- Job: hold the fixed brass core of a vent valve upright in a window cleaning robot, and keep the valve's push button from turning or coming off.
- Datum: the core's axis, and the top of two plastic towers on which the part lies. The towers are 6.9 mm across at the top and take 2.9 mm screws, on one line through the axis, 13.5 mm to one side and 17 mm to the other.
- Core: 6 mm seat; a 7.5 mm collar below it stops against the underside.
- Spring: 8.2 mm outside, stands on the top face 3 mm above the towers, and pushes with up to 12 N.
- Button: two legs, 3 mm wide, stand across the towers' line at radius 5.3 to 6.5. Hooks at their ends reach radius 7.15. They must snap through and catch underneath, then slide 4 mm.
- Moist air; 100,000 a year.

A flat acetal moulding, 3 mm thick, does this: it is tough enough for a press fit and slippery for the button's legs. Arms 9 mm wide run to the two screws, and a 19 mm hub surrounds the core.

The core's hole is 5.92 mm, 0.08 mm under the seat, with a lead-in on the side from which the core is pressed. Two slots, 3.3 mm wide, run from radius 4.5 to 6.65. The inner room lets a leg bend in while its hook passes; afterwards the hook lies 0.5 mm under the edge. Flared mouths on top guide the hooks in.

The weakest section runs through the hole and both slots, with 8.8 mm of width left. The spring's 12 N between screws 30.5 mm apart bends it with 90 N mm, about 7 MPa, which acetal bears easily.

The model, in CadQuery:

```python
"""Valve bar. Z is the core's axis and points up; the origin lies 52.5 mm below the top of the towers, which stand along X."""

import math
import cadquery as cq

PLAY = 0.3
LEAD_IN = 0.4
CLEAR = 3.2
BAR_Z = 52.5
BAR_T = 3
BAR_W = 9
BAR_HUB = 19
BAR_ARMS = (13.5, -17)
CORE_SEAT_D = 6
LEG_W = 3
LEG_RS = (5.3, 6.5)
HOOK = 0.65


def tan(degrees):
    return math.tan(math.radians(degrees))


LEG_SLOT_RS = (LEG_RS[0] - HOOK - 0.15, LEG_RS[1] + 0.15)  # room for a leg to bend in while its hook passes
LEG_SLOTS = [(0, s * sum(LEG_SLOT_RS) / 2) for s in (1, -1)]
LEG_SLOT_L = LEG_W + PLAY
LEG_SLOT_W = LEG_SLOT_RS[1] - LEG_SLOT_RS[0]

hub = cq.Workplane("XY", origin=(0, 0, BAR_Z)).circle(BAR_HUB / 2).extrude(BAR_T)

bar = (
    cq.Workplane("XY", origin=(0, 0, BAR_Z))
    .center(sum(BAR_ARMS) / 2, 0)
    .slot2D(BAR_ARMS[0] - BAR_ARMS[1] + BAR_W, BAR_W)
    .extrude(BAR_T)
    .union(hub)
    .faces(">Z")
    .workplane(origin=(0, 0, 0))
    .pushPoints([(arm, 0) for arm in BAR_ARMS])
    .hole(CLEAR)
    .faces(">Z")
    .workplane(origin=(0, 0, 0))
    .pushPoints(LEG_SLOTS)
    .rect(LEG_SLOT_L, LEG_SLOT_W)
    .cutThruAll()
    .faces("<Z")
    .workplane(origin=(0, 0, 0))
    .cskHole(CORE_SEAT_D - 0.08, CORE_SEAT_D - 0.08 + 2 * 0.3, 90)
)

# flared lead-ins at the top of the leg slots
flare = 2 * LEAD_IN * tan(35)
for x, y in LEG_SLOTS:
    lead_in = (
        cq.Workplane("XY", origin=(x, y, BAR_Z + BAR_T - LEAD_IN))
        .rect(LEG_SLOT_L, LEG_SLOT_W)
        .workplane(offset=LEAD_IN)
        .rect(LEG_SLOT_L + flare, LEG_SLOT_W + flare)
        .loft(ruled=True)
    )
    bar = bar.cut(lead_in)

result = bar
```
